A toy quadcopter shows its heading by four small lights, and this part spreads the light of one LED so that it is seen from the side as well as from above. It sits in a round recess 6.7 mm across and 1.5 mm deep in an ABS shell, on a ledge that leaves a 5.7 mm opening; the LED, run at up to 9 mA, sits on a board 5.6 mm below the ledge. Propeller blades sweep 5.7 mm above the ledge, so the part must stay under 5 mm, and it must not come loose when the craft hits a wall at 2 m/s. The yearly need is 800,000.

To send light sideways the lens has to stand out of its recess, so it is a cone 3.7 mm high, which stays 2 mm under the blades. Its eight flat facets break up the LED's spot. Polystyrene is clear, fills small moulds well, and can be cemented to ABS. The mould's surface gives the frosting.

The rim is 6.5 mm across and 1.15 mm high, which leaves 0.1 mm all round for cement and a seat 0.4 mm wide on the ledge. A conical hollow underneath keeps the faceted wall at about 1 mm, so it cools evenly without sink marks. The hollow opens downward and the facets slope upward, so a plain two-part mould releases both.

The part in CadQuery (millimetres):

```python
"""Light lens. A frosted, faceted cone; z = 0 is the face that seats on the bezel's ledge."""

import cadquery as cq

LENS_D, LENS_TIP_Z, LENS_TIP_D, LENS_FACETS = 6.5, 20.9, 0.8, 8
LENS_SEAT_Z = 17.2
LENS_RIM = 1.15


def lens_hollow():
    """The cone over the LED that keeps the lens's wall even."""
    top = LENS_TIP_Z - LENS_SEAT_Z - 1.4
    return (
        cq.Workplane("XZ")
        .polyline([(0, 0), (LENS_D / 2 - 0.85, 0), (LENS_D / 2 - 0.9, 0.5), (0.3, top), (0, top)])
        .close()
        .revolve(360, (0, 0, 0), (0, 1, 0))
    )


facets = (
    cq.Workplane("XY", origin=(0, 0, LENS_RIM))
    .polygon(LENS_FACETS, 2 * (LENS_D / 2 - 0.03))
    .workplane(offset=LENS_TIP_Z - LENS_SEAT_Z - LENS_RIM)
    .polygon(LENS_FACETS, LENS_TIP_D)
    .loft(ruled=True)
)

result = (
    cq.Workplane("XY")
    .circle(LENS_D / 2)
    .extrude(LENS_RIM)
    .union(facets)
    .cut(lens_hollow())
)
```
